- Job: air cylinder and jaw carrier of a three-jaw gripper, 50.8 mm across. Heights are from the mounting face, angles from jaw 1.
- Jaws at 0/120/240°: 9.505 mm wide, inner faces 14.3 mm from the axis. Pivot dowels 4.767 × 22.22 mm at radius 18.26, height 26.97; 830 N each.
- Piston: 22.2 mm bore, inserted from the front, stops at height 24.90; its seal works below 35.8.
- Rod: 7.985 mm; bush 8 × 12 × 6 from height 15.9; O-ring 7.5 × 1.5 ahead of it.
- Linkage, behind the body: 9 mm toggle links join a head on the rod's end, pins at radius 9.44, to the jaws' tail pins, 14 mm behind the pivots. The jaws open 5°.
- Cover: joint at 42.45, spigot 23.1 mm; M3 screws at radius 15.1.
- Rear cap: joint at 15.9, pilot 31.94 × 1.8 mm; M4 screws at radius 20; 3.18 mm dowel at radius 21, 200°. All screws at 60/180/300°.
- M5 fittings at 40°, heights 38.5 and 20.3; 6.9 bar.
- 400 a year.

Pressure, sliding jaws and low mass point to 7075 aluminium, turned from bar, indexed on a mill and hard anodised.

The slots are cut 9.565 mm wide. Anodising takes 0.025 mm and leaves the jaws 0.035 mm of play. Their floors at 13.2 mm radius clear the jaws by 1.1 mm when closed, but by only 0.3 mm at 5° open, as the tails swing inward. Under pressure, the wall between slot and cylinder is thinnest at the bore's relief, 1.6 mm, and sees about 12 MPa at 6.9 bar.

Each pivot dowel slips through one slot wall and is pressed into the other up to a shoulder. A smaller hole behind it lets the dowel be knocked out. The pivot bores, the bush's seat and the cap dowel's hole are drawn at finished size and must be plugged for anodising: losing 0.025 mm, the 4.777 mm slip bore would end 0.015 mm smaller than its dowel.

Ahead of the piston seal's travel the bore widens to 23.2 mm, so the seal passes the front airway without touching its edge. The rear airway runs below the bore and meets a riser from its floor. The bush closes the open side of the rod seal's groove, so that groove needs no undercutting between two fixed walls.

CAD program (build123d, mm):

```python
"""Body."""

from math import acos, cos, degrees, radians, sin, tan
from build123d import *

M3, M4, M5 = (3, 0.5), (4, 0.7), (5, 0.8)
DRILL_POINT = 140
EDGE = 0.3  # edge breaks and lead-ins
HOUSING_D = 50.8
CAP_H = 15.9
FRONT_Z = 44.45
JAW_ANGLES = (0, 120, 240)
SCREW_ANGLES = tuple(a + 60 for a in JAW_ANGLES)
SLOT_W = 9.565  # hard anodising takes 0.025 of it, and leaves the jaw 0.035 of play
SLOT_FLOOR_R, SLOT_LEAD = 13.2, 0.4  # the lead-in is at the rear mouth
RECESS_D, RECESS_DEPTH = 38.9, 2.0
RECESS_Z = FRONT_Z - RECESS_DEPTH
REGISTER_D, REGISTER_DEPTH = 32.0, 2.3  # centres the cap and clears the linkage
TIP_Z, JAW_REACH = 65.07, 38.1
PIVOT_R, PIVOT_Z = 18.26, TIP_Z - JAW_REACH
JAW_SWING = 5.0
PIN_D = 4.767
PIVOT_L = 22.22  # 7/8 inch: slips through one wall and the jaw, and is pressed into the other wall up to a shoulder
PIVOT_SPOT_D = 6.0
PIVOT_SPOT_Y, KNOCK_OUT_D = 12.7, 4.3
PIVOT_SEAT_Y = PIVOT_L / 2 - EDGE + (PIN_D - KNOCK_OUT_D) / 2  # the shoulder, on which the dowel's chamfer stops
DOWEL_D, DOWEL_L, DOWEL_DRILL = 3.18, 7.94, 3.0  # 1/8 x 5/16 inch, for the cap
PRESS = -0.025
SLIP = 0.01
TAIL_L, LINK_L, HEAD_PIN_R = 14.0, 9.0, 9.44
HEAD_SEAT = 1.0


def tail_pin(opening):
    """Radius and height of a jaw's tail pin."""
    return PIVOT_R - TAIL_L * sin(radians(opening)), PIVOT_Z - TAIL_L * cos(radians(opening))


def link_angle(opening):
    """Degrees by which a link falls short of dead centre."""
    return degrees(acos((tail_pin(opening)[0] - HEAD_PIN_R) / LINK_L))


def head_z(opening):
    """Height of the head's pins."""
    return tail_pin(opening)[1] - LINK_L * sin(radians(link_angle(opening)))


BORE_D, BORE_END_Z, BORE_LEAD = 22.2, 35.8, (0.5, 1.4)  # polished after anodising
RELIEF_D, RELIEF_LEAD = BORE_D + 2 * BORE_LEAD[0], (0.35, 0.85)  # wider than the free piston seal, which passes the front airway untouched
BUSH_D = 12.0
BUSH_L = 6.0
BUSH_BOSS_D = 16.0
ROD_HOLE_D = 8.3
PISTON_L = 23.7
PISTON_LAND = 0.85
HUB_H = 0.3
PISTON_GROOVE_W = 2.65
BAND_GROOVE_W = 2.5
ROD_GROOVE_D = 10.5
ROD_GROOVE_W = 2.0
PISTON_T = 3 * PISTON_LAND + PISTON_GROOVE_W + BAND_GROOVE_W
ROD_GROOVE_Z = CAP_H + BUSH_L + ROD_GROOVE_W / 2
HUB_Z = PISTON_L - PISTON_T - HUB_H
BORE_FLOOR_Z = round(head_z(JAW_SWING) + HEAD_SEAT + HUB_Z, 2)
PORT_ANGLE = 40
FRONT_PORT_Z, REAR_PORT_Z = 38.5, 20.3
PORT_FACE_D, PORT_FACE_R = 9.5, 25.0
PORT_THREAD, PORT_DRILL = 4.5, 5.8
AIRWAY_D, RISER_D, RISER_R = 2.0, 2.5, 8.7
AIRWAY_ENDS = ((FRONT_PORT_Z, RELIEF_D / 2 - 0.5), (REAR_PORT_Z, RISER_R - 0.5))  # height, and the radius that it reaches
COVER_SCREW_R = 15.1
COVER_THREAD = 7.0
COVER_DRILL = 8.5
CAP_SCREW_R = 20.0
CAP_THREAD = 10.0
CAP_DRILL = 12.0
DOWEL_ANGLE = 200
DOWEL_R = 21.0
DOWEL_DEPTHS = {"body": DOWEL_L / 2, "cap": DOWEL_L / 2 + 0.5}
UP = (Align.CENTER, Align.CENTER, Align.MIN)


def polar(r, angle):
    return r * cos(radians(angle)), r * sin(radians(angle))


def facing(angle, r, z):
    """A plane at radius r and height z that looks outward; its x points rearward."""
    return Plane(origin=(*polar(r, angle), z), x_dir=(0, 0, -1), z_dir=(*polar(1, angle), 0))


def point(d):
    """Length of a drill's point."""
    return d / 2 / tan(radians(DRILL_POINT / 2))


def core(thread):
    """Tap drill."""
    return thread[0] - thread[1]


def half_section(points):
    """The half section through (radius, z) points, to be revolved about z."""
    with BuildSketch(Plane.XZ) as section:
        with BuildLine():
            Polyline(*points, close=True)
        make_face()
    return section.sketch


def drilling(*steps, mouth=EDGE):
    """The room of a blind hole below z = 0: steps of (diameter, depth), a chamfered mouth and the drill's point."""
    points, top = [(0, 0)] + [(steps[0][0] / 2 + mouth, 0)] * (mouth > 0), mouth
    for d, depth in steps:
        points += [(d / 2, -top), (d / 2, -depth)]
        top = depth
    with BuildPart() as room:
        revolve(half_section(points + [(0, -top - point(steps[-1][0]))]), Axis.Z)
    return room.part


def tapping(thread, thread_depth, drill_depth, mouth=EDGE):
    return drilling((thread[0], thread_depth), (core(thread), drill_depth), mouth=mouth)


def reaming(d, drill, depth):
    return drilling((d, depth), (drill, depth + 0.6))


def vee(width, length):
    """The room that a 90 degree cutter leaves below z = 0: so wide at the top, from the origin along +x."""
    with BuildPart() as room:
        with BuildSketch(Plane.YZ):
            Polygon((-width / 2, 0), (0, -width / 2), (width / 2, 0), align=None)
        extrude(amount=length)
    return room.part


def pivot_bore():
    """The room of a pivot bore along z: the dowel comes from +z and stops on the shoulder round the knock-out hole."""
    r, face, slip, tight, knock = HOUSING_D / 2, PIVOT_SPOT_D / 2, (PIN_D + SLIP) / 2, (PIN_D + PRESS) / 2, KNOCK_OUT_D / 2
    with BuildPart() as room:
        revolve(half_section([
            (0, r), (face, r), (face, PIVOT_SPOT_Y), (slip + EDGE, PIVOT_SPOT_Y), (slip, PIVOT_SPOT_Y - EDGE), (slip, 0), (tight, 0),
            (tight, -PIVOT_SEAT_Y), (knock, -PIVOT_SEAT_Y), (knock, -PIVOT_SPOT_Y), (face, -PIVOT_SPOT_Y), (face, -r), (0, -r)]), Axis.Z)
    return room.part


r, bore, relief, hole, seat = HOUSING_D / 2, BORE_D / 2, RELIEF_D / 2, ROD_HOLE_D / 2, BUSH_D / 2
register_z, groove = CAP_H + REGISTER_DEPTH, (ROD_GROOVE_Z + ROD_GROOVE_W / 2, ROD_GROOVE_Z - ROD_GROOVE_W / 2)
with BuildPart() as body:
    revolve(half_section([
        (r - EDGE, CAP_H), (r, CAP_H + EDGE), (r, FRONT_Z - EDGE), (r - EDGE, FRONT_Z), (RECESS_D / 2, FRONT_Z), (RECESS_D / 2, RECESS_Z),
        (relief + RELIEF_LEAD[0], RECESS_Z), (relief, RECESS_Z - RELIEF_LEAD[1]), (relief, BORE_END_Z + BORE_LEAD[1]), (bore, BORE_END_Z), (bore, BORE_FLOOR_Z),
        (hole + EDGE, BORE_FLOOR_Z), (hole, BORE_FLOOR_Z - EDGE), (hole, groove[0]), (ROD_GROOVE_D / 2, groove[0]), (ROD_GROOVE_D / 2, groove[1]),
        (seat, groove[1]), (seat, CAP_H + EDGE), (seat + EDGE, CAP_H), (BUSH_BOSS_D / 2, CAP_H), (BUSH_BOSS_D / 2, register_z),
        (REGISTER_D / 2, register_z), (REGISTER_D / 2, CAP_H + EDGE), (REGISTER_D / 2 + EDGE, CAP_H)]), Axis.Z)
    # jaw slots with their lead-ins, and pivot bores
    for angle in JAW_ANGLES:
        with Locations(facing(angle, SLOT_FLOOR_R, PIVOT_Z)):
            Box(2 * FRONT_Z, SLOT_W, r, align=UP, mode=Mode.SUBTRACT)
        with Locations(Rot(0, 0, angle) * Pos(SLOT_FLOOR_R, 0, CAP_H) * Rot(180, 0, 0)):
            add(vee(SLOT_W + 2 * SLOT_LEAD, r), mode=Mode.SUBTRACT)
        with Locations(Rot(0, 0, angle) * Pos(PIVOT_R, 0, PIVOT_Z) * Rot(-90, 0, 0)):
            add(pivot_bore(), mode=Mode.SUBTRACT)
    # threads for the cover and the cap, and the cap's dowel
    with Locations(*[(*polar(COVER_SCREW_R, a), RECESS_Z) for a in SCREW_ANGLES]):
        add(tapping(M3, COVER_THREAD, COVER_DRILL), mode=Mode.SUBTRACT)
    with Locations(*[Pos(*polar(CAP_SCREW_R, a), CAP_H) * Rot(180, 0, 0) for a in SCREW_ANGLES]):
        add(tapping(M4, CAP_THREAD, CAP_DRILL), mode=Mode.SUBTRACT)
    with Locations(Pos(*polar(DOWEL_R, DOWEL_ANGLE), CAP_H) * Rot(180, 0, 0)):
        add(reaming(DOWEL_D + PRESS, DOWEL_DRILL, DOWEL_DEPTHS["body"]), mode=Mode.SUBTRACT)
    # ports: the front one opens into the relief, the rear one meets a riser from the bore's floor
    for z, end in AIRWAY_ENDS:
        with Locations(facing(PORT_ANGLE, PORT_FACE_R, z)):
            Cylinder(PORT_FACE_D / 2, 1, align=UP, mode=Mode.SUBTRACT)
            add(tapping(M5, PORT_THREAD, PORT_DRILL, mouth=0), mode=Mode.SUBTRACT)
            add(drilling((AIRWAY_D, PORT_FACE_R - end), mouth=0), mode=Mode.SUBTRACT)
    with Locations((*polar(RISER_R, PORT_ANGLE), BORE_FLOOR_Z)):
        add(drilling((RISER_D, BORE_FLOOR_Z - REAR_PORT_Z), mouth=0), mode=Mode.SUBTRACT)

result = body.part
```
